This seal keeps dust and splashes out of a robot arm's connector box, under a steel lid that is opened now and then for service. The lid is 86 by 70 mm with 5 mm corners and lies flush in a recess, which leaves a gap of 1.4 mm between lid and cast seat. Counted from the lid's centre, the opening to be sealed is 64 by 58 mm, and M3 screws pass at ±38 and ±28 mm. A circuit board on the lid goes through the opening, so the seal must not reach into it. It should stay on the lid when that is taken off. Yearly need: 200.

The seat is a rough casting and the lid is thin, so the seal must be soft. I use closed-cell NBR sponge, 2 mm thick: in the 1.4 mm gap it is squeezed by 30%, which takes up unevenness without bowing the lid. An adhesive back keeps it on the lid during service.

The outline is the lid's own, 86 × 70 mm, and the inside follows the opening at 64 × 58. That makes the band 11 mm wide at the ends and 6 mm along the long sides, with the screws in the corners. Their holes are 3 mm, not the lid's clearance size, so the sponge hugs the threads and no splash creeps in along them. A laser cuts it from sheet, which needs no die.

The part in build123d (millimetres):

```python
"""Hatch gasket."""

from build123d import *

def corners(width, height, at=(0, 0)):
    """The four corners of a rectangle."""
    return [(at[0] + i * width / 2, at[1] + j * height / 2) for i, j in ((1, 1), (-1, 1), (-1, -1), (1, -1))]


GASKET_T = 2
HATCH = (86, 70)
HATCH_OPENING = (64, 58)
HATCH_SCREWS = corners(76, 56)


def rounded(width, height, radius, at=(0, 0)):
    with BuildSketch() as outline:
        with Locations(at):
            RectangleRounded(width, height, radius)
    return outline.sketch


def cut_plate(outline, thickness, *holes):
    """A flat piece of sheet; each group of holes is a diameter and its places."""
    with BuildPart() as plate:
        with BuildSketch():
            add(outline)
            for d, places in holes:
                with Locations(*places):
                    Circle(d / 2, mode=Mode.SUBTRACT)
        extrude(amount=thickness)
    return plate.part


outline = rounded(*HATCH, 5)
opening = rounded(*HATCH_OPENING, 4)
size = 3
places = HATCH_SCREWS

result = cut_plate(outline - opening, GASKET_T, *[(size, places)] * bool(places))
```
